Design the plate that closes a transformer's oil tank outdoors. Core and coils hang from it only when lifted; in service they stand on the tank's floor. Datum: its centre, x across, y along, in mm.

- Tank rim: 14 mm bolt holes, twelve a side at x ±374, from y -712 to 712; five an end at y ±712, from x -249 to 249; evenly spaced.
- Porcelain tails, 70 ±3% across: x -263, y 0 and ±380.
- Tap changer's neck, 42 across: (0, -85). Thermometer tube, 22: (48, -635).
- Welded on top: gauge foot with 25 port, (0, -570); relief tube, 76.2 outside, 63.5 inside, (0, 604).
- Non-magnetic piece round the 1443 A stems, welded in: x 168 to 298, y -265 to 425, corner radius 20.
- Drip strip, 5 thick, welded round the edge; 820 x 1506 over all.

Fault pressure is 35 kPa. Lifting eyes at (±157, ±552), near the hangers at (±140, ±504); two may take 9.5 kN each. 300 a year.

Everything asked of this plate is an outline or a hole, so it is laser-cut in one go from S235, which welds readily to the fittings and is painted with them.

The plate is 810 x 1496 mm, which leaves 5 mm all round for the drip strip. It is 7.94 mm thick. Taken as a strip clamped at the bolt rows, 748 mm apart, it sees 0.035 x 748² / (2 x 7.94²) = 155 MPa at 35 kPa. Between the bolt holes that becomes 155 x 129 / 115 = 174 MPa, against a yield of 235.

The porcelain holes are 74 mm: a 70 mm tail may come out of the kiln 3% large, at 72.1 mm. The turned neck and tube need less, so their holes are 43 and 22.5 mm. The relief hole matches the tube's 63.5 mm bore, so the tube's whole wall stands on the plate. One long opening takes the non-magnetic piece.

The model, in build123d:

```python
"""Cover."""

from build123d import *

CLEAR = {4: 4.5, 6: 6.6, 8: 9, 10: 11, 12: 14, 16: 18, 20: 22}
COVER_T = 7.94
BOLT_X = 374
BOLT_Y = 712
SIDE_BOLTS = 12
END_BOLTS = 7
COVER_X, COVER_Y, COVER_R = 410, 753, 15
SKIRT_T = 5
INSERT_W, INSERT_OVER, INSERT_R = 130, 65, 20  # stainless, against eddy currents round the LV stems
HV_X, HV_YS = -263, (380, 0, -380)
HV_HOLE = 74
LV_X, LV_YS, NEUTRAL_Y = 233, (200, 0, -200), 360
TAP_Y = -85
TAP_HOLE = 43
GAUGE_Y = -570
GAUGE_PORT = 25
POCKET_X = 48
POCKET_Y = -635
POCKET_HOLE = 22.5
RELIEF_Y = 604
NECK_BORE = 63.5
BOTH = (1, -1)


def outline(points, plane=Plane.XY):
    """A closed sketch through the points; a third number rounds that corner, a negative one chamfers it."""
    with BuildSketch(plane) as sketch:
        with BuildLine():
            Polyline(*[p[:2] for p in points], close=True)
        make_face()
        for u, v, size in (p for p in points if len(p) == 3):
            corner = sketch.vertices().sort_by_distance((u, v, 0))[0]
            if size > 0:
                fillet(corner, size)
            else:
                chamfer(corner, -size)
    return sketch.sketch


def spread(half, count):
    return [-half + 2 * half * k / (count - 1) for k in range(count)]


BOLT_SPOTS = [(s * BOLT_X, y) for s in BOTH for y in spread(BOLT_Y, SIDE_BOLTS)] + [(x, s * BOLT_Y) for s in BOTH for x in spread(BOLT_X, END_BOLTS)[1:-1]]


def insert_outline():
    ends = (LV_YS[-1] - INSERT_OVER, NEUTRAL_Y + INSERT_OVER)
    return outline([(LV_X + s * INSERT_W / 2, y, INSERT_R) for s in BOTH for y in ends[::s]])


with BuildPart() as cover:
    with BuildSketch():
        RectangleRounded(2 * (COVER_X - SKIRT_T), 2 * (COVER_Y - SKIRT_T), COVER_R - SKIRT_T)
        for spots, d in ((BOLT_SPOTS, CLEAR[12]), ([(HV_X, y) for y in HV_YS], HV_HOLE), ([(0, TAP_Y)], TAP_HOLE),
                         ([(0, GAUGE_Y)], GAUGE_PORT), ([(0, RELIEF_Y)], NECK_BORE), ([(POCKET_X, POCKET_Y)], POCKET_HOLE)):
            with Locations(spots):
                Circle(d / 2, mode=Mode.SUBTRACT)
        add(insert_outline(), mode=Mode.SUBTRACT)
    extrude(amount=COVER_T)

result = cover.part
```
